- Purpose: give a hoist's M8 eye bolt a thread in the top of a hollow corner post. The cabinet it lifts is a cleanroom pass box of up to 110 kg.
- Datum: the bolt's axis and the underside of the post's top sheet.
- The sheet is 1.2 mm thick and has a 9 mm hole on the axis. The part lies beneath it.
- Room inside the post: 17 mm from the axis to either side and 17 toward the cabinet's outer face.
- Load: straight up. If the cabinet hangs on two of its four bolts, each carries 110 x 9.81 / 2 = 540 N.
- After hoisting, an M8 x 12 screw on a 1.6 mm washer closes the hole for good.
- Indoors, 15 to 30 °C, with alcohol used nearby.
- 2400 a year, four in each cabinet.

The top sheet is thinner than one turn of M8, so the thread needs a body of its own. I use a plate of 304, 32 x 28 x 10, laser cut, then drilled and tapped through in a jig. The same steel as the sheet welds to it without trouble.

Ten millimetres give eight turns. At 540 N that is under 70 N a turn. The blanking screw has 12 - 1.6 - 1.2 = 9.2 mm left for the thread, so it stays inside the pad.

Lying under the sheet, the pad is pressed against it by the pull. About 810 mm² bear, at some 0.67 MPa, and the welds only have to hold the pad in place and stop it turning.

The outline keeps at least 1 mm to the post's walls. Its corners are rounded to 5. It is the same for all four posts.

The part in FreeCAD (millimetres):

```python
"""Lifting pad; the face on z = 0 lies against the underside of the top sheet, and z points down into the post."""

import FreeCAD as App
import Part
from FreeCAD import Vector

OPENING_R = 5
LIFT_PAD = (32, 28, 10)
LIFT_THREAD = 8

long, wide, thick = LIFT_PAD

pad = Part.makeBox(long, wide, thick, Vector(-long / 2, -wide / 2, 0))
corners = [e for e in pad.Edges if abs(e.Vertexes[0].Z - e.Vertexes[1].Z) > thick / 2]
pad = pad.makeFillet(OPENING_R, corners)

result = pad.cut(Part.makeCylinder(LIFT_THREAD / 2, thick))
Part.show(result)
```
